A buoy's tower is bolted together through thick polyethylene flanges. This part lies under a flange and takes the nuts of two neighbouring bolts. Datum: the tower's axis.

- M12 bolts at radius 348, 22.5 degrees either side of the part's middle. Nuts are 18 mm across flats.
- Each bolt passes a solid polyethylene post, 36 mm outside with a 17 mm bore, flush with the flange's underside.
- Each bolt pulls with 2.7 kN, permanently.
- Free underside: flat from radius 316, where the wall's fillet ends, to 367.5, where the flange begins to round toward its edge at 385. Gussets limit it to 34 degrees either side of the middle.
- Open to spray and often wet.
- 480 a year.

The nut is hardly wider than the 17 mm bore beneath it and would sink into the plastic. The strip bridges that bore and spreads the pull over the whole post: 2,700 N on π/4 × (36² − 17²) = 790 mm² is 3.4 MPa, which polyethylene can bear for years.

It is 40 mm wide, so it covers the 36 mm post and laps the flange a little. Curved along the bolt circle, it lies between radii 328 and 368. Its last 0.5 mm passes the flat, which costs nothing, as the post ends at 366. Its round ends stop about 29 degrees from the middle, clear of the gussets.

Spray calls for 316 stainless. A 4 mm plate sees only 2,700/(π × 18 × 4) = 12 MPa of shear round the nut. Bending over the bore is harder on it: each half of the nut presses with 1,350 N, about 3.8 mm inside the middle of the half post that bears it, and the section through the hole is 40 − 13 = 27 mm wide. That gives 6 × 1,350 × 3.8/(27 × 4²) = 71 MPa, about a third of the steel's yield point. The strip is flat, so laser cutting gives its whole shape, including the two 13 mm holes.

The model, in OpenSCAD:

```openscad
// Backing strip.

$fn = 96;

BOLT_R = 348;
BOLTS = 8;
STRIP_W = 40;
STRIP_T = 4;
STRIP_ANGLE = 56;

BOLT_HOLE_R = 6.5;
eps = 0.01;

function polar(radius, degrees) = radius * [cos(degrees), sin(degrees)];

// Points along an arc, without its last one, so that arcs can be chained
function arc(centre, radius, start, sweep, steps) =
    [for (k = [0 : steps - 1]) centre + polar(radius, start + sweep * k / steps)];

// Slot along an arc about the origin, with round ends
module slot_arc(radius, half_angle, width) {
    long_steps = 104;
    end_steps = $fn / 2;
    polygon(concat(
        arc([0, 0], radius + width / 2, -half_angle, 2 * half_angle, long_steps),
        arc(polar(radius, half_angle), width / 2, half_angle, 180, end_steps),
        arc([0, 0], radius - width / 2, half_angle, -2 * half_angle, long_steps),
        arc(polar(radius, -half_angle), width / 2, 180 - half_angle, 180, end_steps)
    ));
}

module strip() {
    difference() {
        linear_extrude(STRIP_T)
            slot_arc(BOLT_R, STRIP_ANGLE / 2 - 2, STRIP_W);
        for (side = [-1, 1])
            translate(concat(polar(BOLT_R, side * 180 / BOLTS), -eps))
                cylinder(r = BOLT_HOLE_R, h = STRIP_T + 2 * eps);
    }
}

strip();
```
